Short chains link the 14 driven rollers of a carton conveyor. A cover shuts them in from above. Fingers must also be kept out from below, from the roller side and at both ends (ISO 13857).

Datum: the side channel's inner face (y = 0, positive toward the rollers), the roller axes (z = 0), and the first roller (x = 0).

- Roller pitch is 107.95 mm. The 60 mm roller tubes begin at y = 55.
- The chains reach from y = 6 to 54 and down to z = -33.
- The channel spans z = -60 to 40, with flanges 35 mm wide pointing away from the rollers.
- The cover spans x = -51 to 1444, with its top at z = 58. Its inner lip lies at y = 55.5 to 57 and ends at z = -3.
- A drive chain drops through at x = 270. It is 134 mm wide at z = -59 and reaches y = 28. Below, its motor's mount and another guard close it in. The mount is 147 mm wide and reaches y = 53, and its walls end at z = -66.
- 120 a year.

One tray of 1.5 mm DC01 closes the bottom, the roller side and both ends. It is laser-cut and its four walls are bent up. A 12 mm lip along the channel takes stitch welds.

The roller-side wall stands just outside the cover's lip, with 0.5 mm between them, and rises to z = 3. Lip and wall overlap by 6 mm, so there is no straight way in. Half-round notches of 66 mm let the rollers through with 3 mm all round, too little for a fingertip. Because they are open at the top, the rollers drop in from above.

The end walls rise to z = 55, under the cover, and have ears that reach over the channel's flange.

The floor lies at z = -59.5, well below the chains. Its window is 154 mm long and reaches 34 mm from the channel. That leaves about 10 mm at each end of the drive chain and 6 mm beside it.

Under the window, the mount has to keep fingers out, and it does not do so yet. Its walls end at z = -66 and leave a slot of 6.5 mm below the floor, and the drive chain runs about 8 mm inside their outer faces; ISO 13857 asks for 20 mm behind such a slot. The mount's designer is therefore asked to raise its walls by 5 mm, to z = -61, from y = -4 inward, before tray and mount are made. They then end 1.5 mm below the floor, and the window's ends lie 3.5 mm outside them, so no gap there is over 4 mm. The tray relies on these higher walls: without them, a finger can reach the drive chain from below. The model below holds only the tray.

The part in CadQuery (millimetres):

```python
"""Chain tray. Closes the chains in from below, between the rollers and at both ends; the drive chain goes down through a window that is open to the channel's web.

The brief's datum lies at x = 1039, y = -345, z = 600 here; the axes point the same way."""

from math import ceil
import cadquery as cq

CONV_INNER = 690
CONV_Z = 540
CHANNEL = (100, 35, 3)
ROLLERS = 14
ROLLER_X = 1039
ROLLER_Z = 600
ROLLER_D = 60
CHAIN_PITCH = 12.7
SPROCKET_ROWS = (19, 41)
CHAIN_PIN, CHAIN_CLIP = (4.45, 17), 3.9  # the connecting link's clip stands this far beyond the pins, on the side away from the other row
ROLLER_PITCH = 8.5 * CHAIN_PITCH
DRIVEN_ROLLER = 2
GEARMOTOR_X = ROLLER_X + (DRIVEN_ROLLER + 0.5) * ROLLER_PITCH
COVER_W = 92
COVER_T = 1.5
COVER_RISE = 18
COVER_XS = (988, 2483)
TRAY_Z, TRAY_LIP, TRAY_LAP, ROLLER_GAP, TRAY_WINDOW = CONV_Z + 0.5, 12, 3, 3, (154, ceil(CHAIN_PIN[1] / 2 + CHAIN_CLIP + 2))  # the tray under the chains, and its window's length and reach past the sprocket row; once the motor mount's walls are raised to 1.5 below the floor, no gap to them takes a finger (ISO 13857)


def folded(workplane, t, left, right, bottom, left_top, right_top):
    """The section of sheet t thick that is bent up at both sides of a floor; the sizes are those of its outer face."""
    return (
        workplane.moveTo(left, left_top)
        .lineTo(left, bottom + 2 * t)
        .tangentArcPoint((2 * t, -2 * t))
        .lineTo(right - 2 * t, bottom)
        .tangentArcPoint((2 * t, 2 * t))
        .lineTo(right, right_top)
        .lineTo(right - t, right_top)
        .lineTo(right - t, bottom + 2 * t)
        .tangentArcPoint((-t, -t))
        .lineTo(left + 2 * t, bottom + t)
        .tangentArcPoint((-t, t))
        .lineTo(left + t, left_top)
        .close()
    )


def block(x0, x1, y0, y1, z0, z1):
    return cq.Workplane("XY").box(x1 - x0, y1 - y0, z1 - z0, centered=False).translate((x0, y0, z0))


ROLLER_XS = [ROLLER_X + k * ROLLER_PITCH for k in range(ROLLERS)]
EDGE_Y = CONV_INNER / 2 + CHANNEL[1]
CONV_TOP = CONV_Z + CHANNEL[0]


def roller_notches(y, open_to):
    """Ways for the rollers through a guard's wall at y; they are open up (1) or down (-1)."""
    d = ROLLER_D + 2 * ROLLER_GAP
    return (
        cq.Workplane("XZ", origin=(0, y, 0))
        .pushPoints([(x, ROLLER_Z + open_to * 10) for x in ROLLER_XS])
        .slot2D(20 + d, d, 90)
        .extrude(2 * COVER_T, both=True)
    )


(x0, x1), t, relief = COVER_XS, COVER_T, 2 * COVER_T + 0.5
web, wall, top = -CONV_INNER / 2, COVER_W - EDGE_Y + t + 0.5, CONV_TOP + COVER_RISE - 2 * t

tray = folded(
    cq.Workplane("YZ", origin=(x0 + relief, 0, 0)), t, web, wall, TRAY_Z, TRAY_Z + TRAY_LIP, ROLLER_Z + TRAY_LAP
).extrude(x1 - x0 - 2 * relief)
ends = folded(
    cq.Workplane("XZ", origin=(0, web + relief, 0)), t, x0, x1, TRAY_Z, top, top
).extrude(-(wall - web - 2 * relief - 0.5))
tray = tray.union(ends)
for x in (x0, x1 - t):
    tray = tray.union(block(x, x + t, 2 * t - EDGE_Y, web + relief, CONV_TOP + 1, top))
tray = tray.cut(roller_notches(wall, 1))

window = (
    cq.Workplane("XY", origin=(GEARMOTOR_X, web, TRAY_Z))
    .rect(TRAY_WINDOW[0], 2 * (SPROCKET_ROWS[DRIVEN_ROLLER % 2] + TRAY_WINDOW[1]))
    .extrude(TRAY_LIP)
    .edges("|Z")
    .fillet(2)
)
tray = tray.cut(window)

result = tray
```
